This pinion sits on a servo motor's shaft and drives the first gear stage of a robot's forearm roll axis. Distances run from the motor's mounting flange. The hollow shaft ends at 20 mm, is 25 mm outside, and has an 18 mm socket 26 mm deep with a 6 mm cross hole at 14 mm. The mating wheel has 124 teeth, module 1, 20°, profile shift −0.3, a face from 66 to 78 mm, and runs at 70 mm centres with 0.1 mm of play. Peak torque is 4.5 N m in service, though the motor can give 9.6 N m; speed reaches 2,600 rpm in oil. The motor is fitted with the pinion on it, through a 50 mm bore. Yearly need: 1,200.

Centres of 70 mm with 124 teeth at module 1 leave 16 teeth. A shift of +0.3 matches the wheel's, avoids undercut and thickens the roots. The teeth run from 65 to 79 mm, 1 mm past the wheel on each side.

The teeth stand 52 mm beyond the shaft's end, so bending decides the neck. It is 22 mm thick up to 53 mm and drops to 14 mm, just under the root circle, only for the last 12 mm where the hob runs out. With 600 N at the teeth it bends about 0.015 mm; at 14 mm all the way it would be 0.07 mm, most of the play.

The shank is ground 0.03 mm over the socket and pressed in 25 mm deep. That grip holds over 100 N m, and a 6 mm pin secures it. I turn and hob 16MnCr5, case-harden the teeth and grind only the shank.

The model, in build123d:

```python
"""Pinion 4."""

import math
from collections import namedtuple
from functools import cache
from build123d import *

LEAD_IN = 0.6  # chamfer on seats and shaft ends
TIGHT = 0.03
PITCH = {3: 0.5, 4: 0.7, 5: 0.8, 6: 1, 8: 1.25, 10: 1.5, 12: 1.75, 16: 1.5}  # M16: a fine thread
Stage = namedtuple("Stage", "module pinion wheel play shift pressure", defaults=[0, 20])  # play: the backlash of the mesh as it is set, half of it off each gear
STAGE_4A = Stage(1, 16, 124, 0.1, 0.3)


def polar(radius, angle, about=(0, 0)):
    return about[0] + radius * math.cos(math.radians(angle)), about[1] + radius * math.sin(math.radians(angle))


WAYS = {"+X": (1, 0, 0), "-X": (-1, 0, 0), "+Y": (0, 1, 0), "-Y": (0, -1, 0), "+Z": (0, 0, 1), "-Z": (0, 0, -1)}
NEXT = {"X": "+Y", "Y": "+Z", "Z": "+X"}


def spot(axis, uv, level):
    return Vector({"X": (level, uv[0], uv[1]), "Y": (uv[0], level, uv[1]), "Z": (uv[0], uv[1], level)}[axis[-1]])


def sign(side):
    return -1 if side[0] == "-" else 1


def seat(side, uv=(0, 0), level=0, turn=0):
    """The place of a round piece whose Z looks to that side."""
    return Plane(spot(side, uv, level), WAYS[NEXT[side[-1]]], WAYS[side]).location * Rot(0, 0, turn)


def rounded_corners(points):
    """For each corner its one point, or the start, middle and end of its arc."""
    out = []
    for before, here, after in zip(points[-1:] + points[:-1], points, points[1:] + points[:1]):
        p, r = Vector(*here[:2]), here[2] if len(here) > 2 else 0
        a, b = (Vector(*before[:2]) - p).normalized(), (Vector(*after[:2]) - p).normalized()
        half = math.radians(a.get_angle(b)) / 2
        arc = [p + a * (r / math.tan(half)), p + (a + b).normalized() * (r / math.sin(half) - r), p + b * (r / math.tan(half))] if r else [p]
        out.append([(q.X, q.Y) for q in arc])
    return out


def outline(points, axis="Z", level=0):
    arcs, edges = [[spot(axis, q, level) for q in arc] for arc in rounded_corners(list(points))], []
    for arc, following in zip(arcs, arcs[1:] + arcs[:1]):
        if len(arc) == 3:
            edges.append(Edge.make_three_point_arc(*arc))
        if (following[0] - arc[-1]).length > 1e-5:
            edges.append(Edge.make_line(arc[-1], following[0]))
    return Wire(edges)


def sketch(points, axis="Z", level=0):
    return Face(outline(points, axis, level))


def slab(points, axis, start, end):
    return Solid.extrude(sketch(points, axis, start), spot(axis, (0, 0), end - start))


def spun(points, axis="Z", uv=(0, 0)):
    """The outline (radius, level) revolved about a line along the axis."""
    return seat("+" + axis[-1], uv) * Solid.revolve(sketch(points, "Y"), 360, Axis.Z)


def steps(start, *runs, bore=False, edge=LEAD_IN):
    """The line (radius, z) of a shaft or bore from its (diameter, end) runs, with a chamfer on each edge that stands out."""
    way, line = -1 if bore else 1, []
    for k, (d, end) in enumerate(runs):
        before, after = (way * (d - runs[j][0]) / 2 if 0 <= j < len(runs) else edge for j in (k - 1, k + 1))
        a, b = (min(max(rise, 0), edge) * bool(d) for rise in (before, after))
        line += [(d / 2 - way * a, start), (d / 2, start + a), (d / 2, end - b), (d / 2 - way * b, end)]
        start = end
    return [p for p, q in zip(line, [None] + line) if q is None or math.dist(p, q) > 1e-6]


Turned = namedtuple("Turned", "outside inside", defaults=[None])


def half_section(piece):
    inside = piece.inside or [(0, piece.outside[0][1]), (0, piece.outside[-1][1])]
    while len(inside) > 2 and inside[0][0] == inside[1][0] == inside[2][0] == 0:
        inside = [inside[0], *inside[2:]]
    return sketch([*piece.outside, *inside[::-1]], "Y")


Drilled = namedtuple("Drilled", "side uv level d depth kind through", defaults=["drill", False])  # drill, tap, ream, flat, bored; paired: reamed to its bottom with its mate screwed on
Bore = namedtuple("Bore", "side uv level d height core mouth", defaults=[0, 0])  # core: open already; mouth: a seat, chamfered that far above its floor
Pocket = namedtuple("Pocket", "side points level height open", defaults=[False])  # open: a face that the cutter may run over


def drill_depth(hole):
    """How deep the drill's full diameter goes."""
    return hole.depth + (1 if hole.through else {"tap": 2.5 * PITCH.get(hole.d, 0), "ream": 1.5, "paired": 1.5}.get(hole.kind, 0))


def drill_size(hole):
    return round((hole.d - {"tap": PITCH.get(hole.d, 0), "ream": 0.2, "bored": 0.5}.get(hole.kind, 0)) * 20) / 20


def cutter(cut):
    """The room that a feature takes away."""
    if isinstance(cut, Pocket):
        return slab(cut.points, cut.side, cut.level, cut.level + sign(cut.side) * cut.height)
    r = cut.d / 2
    if isinstance(cut, Bore):
        line = [(0, 0), (r, 0), *([(r, cut.mouth - LEAD_IN), (r + LEAD_IN + 0.2, cut.mouth + 0.2), (0, cut.mouth + 0.2)] if cut.mouth else [(r, cut.height), (0, cut.height)])]
    elif cut.through or cut.kind in ("flat", "bored"):
        line = [(0, -cut.depth - cut.through), (r, -cut.depth - cut.through), (r, 1), (0, 1)]
    else:
        core, deep = drill_size(cut) / 2, drill_depth(cut)
        line = [(0, -deep - core * math.tan(math.radians(20))), *([(core, -deep), (core, -cut.depth)] if core < r else []), (r, -cut.depth), (r, 1), (0, 1)]
    return seat(cut.side, cut.uv, cut.level) * spun(line)


def machine(cuts):
    """Cuts the features from the part that is being built: faces and bores, then holes."""
    for cut in cuts:
        if not isinstance(cut, Drilled):
            add(cutter(cut), mode=Mode.SUBTRACT)
    for kinds in (("flat",), ("bored",), ("drill",), ("tap", "ream", "paired")):
        if holes := [cutter(c) for c in cuts if isinstance(c, Drilled) and c.kind in kinds]:
            add(holes, mode=Mode.SUBTRACT)


def cross_hole(d, z, across):
    """For the pin that secures a tight hub; it takes up what the holes of hub and shaft differ."""
    return Drilled("+X", (0, z), across / 2, d, across, through=True)


Teeth = namedtuple("Teeth", "module count shift thinned start end")


def pinion_teeth(stage, start, end):
    return Teeth(stage.module, stage.pinion, stage.shift, stage.play / 2, start, end)


def tip(teeth):
    return teeth.module * (teeth.count + 2 + 2 * teeth.shift)


def half_tooth(module, count, shift, thinned, radius, degrees=20):
    """Half of the angle that an involute tooth takes at that radius."""
    pressure, pitch = math.radians(degrees), module * count / 2
    here = math.acos(min(pitch * math.cos(pressure) / radius, 1))
    thick = module * (math.pi / 2 + 2 * shift * math.tan(pressure)) - thinned
    return math.degrees(thick / (2 * pitch) + math.tan(pressure) - pressure - math.tan(here) + here)


def tooth_gaps(teeth):
    """The sketch of all that the hob takes from a blank."""
    top = tip(teeth) / 2 + 0.05
    root = tip(teeth) / 2 - 2.25 * teeth.module
    foot = max(root, teeth.module * teeth.count / 2 * math.cos(math.radians(20)))
    edges, step = [], 360 / teeth.count
    point = lambda r, k, way: Vector(*polar(r, k * step + way * half_tooth(*teeth[:4], r)), teeth.start)
    for k in range(teeth.count):
        for way in (-1, 1):
            edges.append(Edge.make_three_point_arc(*[point(r, k, way) for r in (foot, 0.55 * foot + 0.45 * top, top)]))
            if foot > root:
                edges.append(Edge.make_line(point(root, k, way), point(foot, k, way)))
        edges += [Edge.make_line(point(top, k, -1), point(top, k, 1)), Edge.make_line(point(root, k, 1), point(root, k + 1, -1))]
    return Face(Wire.make_circle(top + 1, Plane.XY.offset(teeth.start)), [Wire(edges)])


def hob(teeth):
    extrude(tooth_gaps(teeth), teeth.end - teeth.start, dir=(0, 0, 1), mode=Mode.SUBTRACT)


Motor = namedtuple("Motor", "square length flange pilot holes screw screw_length shaft socket")
SMALL_MOTOR = Motor(90, 176, 11, 50, 35, 6, 20, 25, 18)
MOTOR_SHAFT = 20
MOTOR_PIN = 14
MOTOR_SOCKET = 26


def round_piece(shape, teeth=None, cuts=()):
    with BuildPart() as piece:
        revolve(half_section(shape), Axis.Z)
        if teeth:
            hob(teeth)
        machine(cuts)
    return piece.part


def motor_pinion(motor, stage, end, *necks):
    """Shape, teeth and pin hole of a pinion whose shank is pressed into the motor's shaft, in a jig that grips that shaft and lines up the pin holes; z runs from the motor's flange."""
    teeth = pinion_teeth(stage, necks[-1][1], end)
    return (Turned(steps(MOTOR_SHAFT - MOTOR_SOCKET + 1, (motor.socket + TIGHT, MOTOR_SHAFT), *necks, (tip(teeth), end))), teeth,
            [cross_hole(6, MOTOR_PIN, motor.socket + TIGHT)])


PINION_4 = motor_pinion(SMALL_MOTOR, STAGE_4A, 79, (22, 53), (14, 65))  # thin only where the hob runs out


@cache
def make_pinion_4():
    return round_piece(*PINION_4)


result = make_pinion_4()
```
